Under a drone's frame a plastic spray tank hangs at its rear from one crosswise member, 200 of which are needed a year. From its middle, two M10 hanger bolts pass up through it at 210 mm to either side, with aluminium spacers, 16 mm across and 34 mm long, to go round them inside it, and two tank straps, 14 mm thick, are centred at 309 mm; each strap has a 40.3 mm square eye with 9 mm corner radii and an upright M6 screw through the eye. Each strap pulls down with 0.7 kN in a 2 g landing, and one of them must be free to move 10 mm either way along the member, since the tank varies from the mould and grows in the sun.

Between hanger and strap the lever is 309 - 210 = 99 mm, or 109 mm with the sliding strap at its outer end, so 0.7 kN bends the member by up to 76 N m. The straps' eyes call for a 40 mm square with 9 mm corners. As a tube with a 3 mm wall it carries that at about 24 MPa beside the 11 mm hanger hole, far below what 6061-T6 stands. The spacers, bonded in between the upper and lower walls, keep the hanger bolts from crushing the tube.

The right strap is fixed by a plain 6.6 mm hole. On the left a slot 7 mm wide, with 20 mm between its end centres, lets the screw travel 10 mm each way. The tube runs 12 mm past each strap, so a strap at the end of its travel still sits fully on it. That makes the length 656 mm.

Stock tube of this size has sharp or barely rounded corners, which would not enter the straps' eyes, so the tube is extruded to order, and its die is the one tool to pay for. The piece is sawn from it, slotted, drilled and anodised.

The model, in CadQuery:

```python
"""Rear carrier."""

import cadquery as cq

root_x = 230
beam_in = 20
beam_x = root_x - beam_in
carrier_w = 40
carrier_wall = 3
carrier_r = 9
carrier_over, carrier_float, carrier_slot = 12, 10, 7  # the left strap slides, for the tank's moulding tolerance and its growth in the sun
tail_x = 300
strap_t = 14
insert_flange = 2


def box_tube(w, h, wall, r, length):
    bore = cq.Workplane("XY").box(length, w - 2 * wall, h - 2 * wall).edges("|X").fillet(r - wall)
    return cq.Workplane("XY").box(length, w, h).edges("|X").fillet(r).cut(bore)


def strap_x(half):
    return half + insert_flange + strap_t / 2


half = tail_x

tube = box_tube(carrier_w, carrier_w, carrier_wall, carrier_r, 2 * (strap_x(half) + carrier_over) + strap_t)

result = (
    tube.copyWorkplane(cq.Workplane("XY", origin=(0, 0, carrier_w / 2)))
    .pushPoints([(beam_x, 0), (-beam_x, 0)])
    .hole(11, carrier_w)
    .pushPoints([(strap_x(half), 0)])
    .hole(6.6, carrier_w)
    .pushPoints([(-strap_x(half), 0)])
    .slot2D(2 * carrier_float + carrier_slot, carrier_slot)
    .cutBlind(-carrier_w)
)
```
